An air cylinder swings on this pivot pin, up to once a second, in factory air that is sometimes damp. We need 10,000 a year. Positions are from the pin's middle.

- It turns in two PTFE-lined bushes with 20.00 mm bores, reaching from 30.05 to 55.05 mm on each side. Their length can vary by 0.25 mm. The lining must survive the pin being pushed in.
- An eye with a 20 H9 bore, up to 60 mm wide, sits centrally and loads the pin across its axis with up to 7,069 N. Keep a factor of 2 on yield, even if all the load falls at the middle.
- A DIN 471 circlip, 20 x 1.2, outside each bush keeps the pin in. It needs a groove 19 mm across and 1.3 wide, with 1.5 mm of full shaft beyond.
- End float: 0.1 to 1.5 mm.
- Overall length: 130 mm at most.
- The lathe works from bar, without a tailstock or a second loading.

Bending decides the steel. With all the load at the middle and the bushes carrying at their centres, 3,535 N x 42.5 mm gives 193 MPa on a 19.95 mm pin. Stainless steel 420, hardened to about 48 HRC, yields above 1,000 MPa, resists wear and needs no plating in damp air.

The diameter leaves 0.05 mm of play in the bushes. With no head, the pin can be turned complete on the bar, then hardened and ground centreless along its whole length.

The grooves' inner walls stand 55.3 mm from the middle, level with the end of the longest bush. That gives 0.7 mm of end float at nominal and 0.2 with the longest bushes, and it keeps the grooves out of the bent length. At 118 mm overall, 1.5 mm of full shaft remains between each groove and the end's lead-in. The lead-ins slope at only 30° and take 0.5 mm off the radius, so that the pin enters without cutting the lining.

The part in build123d (millimetres):

```python
"""Pin."""

import math
from build123d import *

GAP = 60.1  # between the bushes' inner ends
BUSH_BORE = 20  # as fitted
BUSH_L = 25
GROOVE_D = 19
GROOVE_W = 1.3
GROOVE_SPAN = GAP + 2 * BUSH_L + 0.5  # between the inner walls, clear of the longest bushes
PIN_D = BUSH_BORE - 0.05  # e8
PIN_L = 118  # leaves the 1.5 of full shaft that DIN 471 asks beyond each groove
PIN_CHAMFER = 0.5  # on the radius
PIN_LEAD_ANGLE = 30  # spares the bushes' lining


def tan(degrees):
    return math.tan(math.radians(degrees))


with BuildPart() as pin:
    Cylinder(PIN_D / 2, PIN_L)
    chamfer(pin.edges().filter_by(GeomType.CIRCLE), PIN_CHAMFER / tan(PIN_LEAD_ANGLE), PIN_CHAMFER,
            reference=pin.faces().filter_by(GeomType.CYLINDER)[0])
    with BuildSketch(Plane.XY.offset(GROOVE_SPAN / 2), Plane.YX.offset(GROOVE_SPAN / 2)):
        Circle(PIN_D)
        Circle(GROOVE_D / 2, mode=Mode.SUBTRACT)
    extrude(amount=GROOVE_W, mode=Mode.SUBTRACT)

result = pin.part
```
